A small steel plunger shuts a water valve's pilot hole, and the part that touches the hole is yours. The valve works in cold mains water at up to 8 bar, and opens at every wash.

The pilot hole is 0.7 mm across, in a raised plastic rim 1 mm outside. The plunger's end has a round pocket 2.5 mm deep. Its mouth is 3.9 mm for the first 0.5 mm, and behind that it widens to 4.15.

Spring and water together press the plunger down with 0.3 N without pressure and 0.93 N at 8 bar. The steel must never touch the rim, and your part must stay in its pocket with no adhesive. Yearly need: 4,000.

To seal on a narrow plastic rim with under 1 N, the contact has to be soft: EPDM rubber, which suits water. The rim's area is 0.4 mm², so 0.93 N gives 2.3 MPa, well above the water's 0.8.

A plain disc does the job, so it is punched from 3 mm sheet and needs no mould. At 4.2 mm across it is 0.3 mm larger than the pocket's mouth. It is squeezed through, then opens out behind the lip and fills the 4.15 mm groove, which holds it without glue.

It is 0.5 mm thicker than the pocket is deep. If the rim sinks 0.2 mm into the rubber, the steel still stands 0.3 mm clear. Both faces are alike, so it can't be fitted the wrong way round.

The part in OpenSCAD (millimetres):

```openscad
// Plunger tip.

$fn = 96;

TIP_D = 4.2;
TIP_T = 3;

cylinder(d = TIP_D, h = TIP_T);
```
